This cover closes the top of a motor pod on a spraying drone, against sun, spray and downwash. From the crossing of rotor and arm axes, in mm with x outward: it meets a lower shell at z = 31, whose rim spans x = −130 to 82 and y = ±82; the motor's 100 mm foot rises through it and widens to a 106 mm lip at z = 44.5, and a 144 mm rotor spins from z = 51.5 upward. A controller stands at x = −130 to −78, y = ±44 and reaches z = 84, three 5 mm leads rise to the motor at x = −57, and a table at z = 36 offers screws from below at (−66, ±37). It must come off for service once the motor is out; 1,600 a year.

The motor's lip can do most of the holding. I give the cover a round step whose 2.5 mm ledge lies under the lip at z = 44.5, so bolting the motor down traps it. Two 6.2 mm bosses take tapping screws from below and hold the tail. With motor and screws out, the cover lifts straight up.

ASA stands sunlight without paint, and 1,600 a year carry an injection mould. Walls are 2.5 mm, or 2 mm round the step, the flanks are drafted, and the gate sits at the rim.

The crown stops at z = 50, leaving 1.5 mm under the spinning rotor. A notch with about 0.8 mm of room at its tightest takes the controller and runs out through the tail. A 20 x 30 mm slot lets the three motor leads rise. Seven 10 mm holes ring the motor.

CAD program (CadQuery, mm):

```python
"""Pod shroud. Held by the motor's lip and two screws from below: with the motor unscrewed it lifts off."""

import math
import cadquery as cq

mount_top = 36
mount_half = 44
esc_to = -78
base_d = 100
base_top = 47.5
shroud_screws, shroud_lip_d, shroud_lip_z = [(-66, 37), (-66, -37)], 106, 44.5
wall = 2.5
pod_r = 82
pod_tail = -130
pod_seam = 31
pod_top = 50


def outline(points, z):
    """A closed wire at height z through corners (x, y, radius)."""
    spots, ends, edges = [cq.Vector(x, y, z) for x, y, r in points], [], []
    for k, here in enumerate(spots):
        back, on = (spots[k - 1] - here).normalized(), (spots[(k + 1) % len(spots)] - here).normalized()
        r, half = points[k][2], back.getAngle(on) / 2
        reach = r / math.tan(half)
        middle = here + (back + on).normalized() * (r / math.sin(half) - r)
        ends.append((here + back * reach, middle, here + on * reach))
    for k, (start, middle, end) in enumerate(ends):
        edges.append(cq.Edge.makeThreePointArc(start, middle, end))
        edges.append(cq.Edge.makeLine(end, ends[(k + 1) % len(ends)][0]))
    return cq.Wire.assembleEdges(edges)


def inset(points, by):
    """Corners of a convex outline that run anticlockwise, with every side moved inward."""
    spots, moved = [cq.Vector(x, y) for x, y, r in points], []
    for k, here in enumerate(spots):
        a, b = (here - spots[k - 1]).normalized(), (spots[(k + 1) % len(spots)] - here).normalized()
        shift = cq.Vector(-a.y - b.y, a.x + b.x) * (by / (1 + a.dot(b)))
        moved.append((here.x + shift.x, here.y + shift.y, max(points[k][2] - by, 0.5)))
    return moved


def pod_plan(front, side, tail, tail_half, r):
    points = [(tail, -tail_half, 8), (-0.48 * side, -side, r), (0.42 * front, -side, r), (front, -0.42 * side, r)]
    return points + [(x, -y, radius) for x, y, radius in reversed(points)]


pod_waist = pod_plan(pod_r, pod_r, pod_tail, 58, 64)


def shroud_body(inside=0):
    crown = pod_plan(pod_r - 7, pod_r - 7, pod_tail + 2.4, 52, 60)
    sections = [
        outline(inset(pod_waist, inside), pod_seam),
        outline(inset(pod_waist, 0.3 + inside), 42 - inside * 0.4),
        outline(inset(crown, inside * 0.45), pod_top - inside),
    ]
    return cq.Workplane(obj=cq.Solid.makeLoft(sections, True))


def shroud_well():
    """The step that takes the motor base's lip, and the hole for its flange."""
    lip, bore = shroud_lip_d / 2, base_d / 2 + 0.3
    return (
        cq.Workplane("XZ")
        .polyline([
            (0, pod_top),
            (lip + 0.4, pod_top),
            (lip + 0.3, shroud_lip_z),
            (bore + 0.1, shroud_lip_z),
            (bore, shroud_lip_z - wall),
            (0, shroud_lip_z - wall),
        ])
        .close()
        .revolve(360, (0, 0, 0), (0, 1, 0))
    )


def at_screws(d, end_d, length):
    """A tapered rod at each screw, up from the mount."""
    rod = cq.Solid.makeCone(d / 2, end_d / 2, length)
    return (
        cq.Workplane("XY", origin=(0, 0, mount_top))
        .pushPoints(shroud_screws)
        .eachpoint(lambda loc: rod.moved(loc), True)
    )


def opening(half_x, half_y, r, x, z0):
    """A rounded rectangle that narrows from z0 up through the top."""
    return (
        cq.Workplane("XY", origin=(x, 0, z0))
        .placeSketch(cq.Sketch().rect(2 * half_x, 2 * half_y).vertices().fillet(r))
        .extrude(pod_top + 1 - z0, taper=0.6)
    )


lip_ring = cq.Solid.makeCone(
    (shroud_lip_d + 4.6) / 2,
    (shroud_lip_d + 4.9) / 2,
    pod_top - shroud_lip_z + 1,
    cq.Vector(0, 0, shroud_lip_z - wall),
)

vents = (
    cq.Workplane("XY", origin=(0, 0, base_top))
    .pushPoints([
        (64 * math.cos(math.radians(a)), 64 * math.sin(math.radians(a)))
        for a in (0, 45, 90, 125, 235, 270, 315)
    ])
    .circle(5)
    .extrude(wall)
)

shroud = (
    shroud_body()
    .cut(shroud_body(wall))
    .union(cq.Workplane(obj=lip_ring))
    .union(at_screws(6.2, 6.6, base_top - mount_top + 1))
    .cut(shroud_well())
    .cut(at_screws(2.5, 2.3, 10))
    .cut(opening(32, mount_half + 1, 4, esc_to - 31, pod_seam - 1))
    .cut(vents)
    .cut(opening(10, 15, 5, -56, mount_top))
)

result = shroud
```
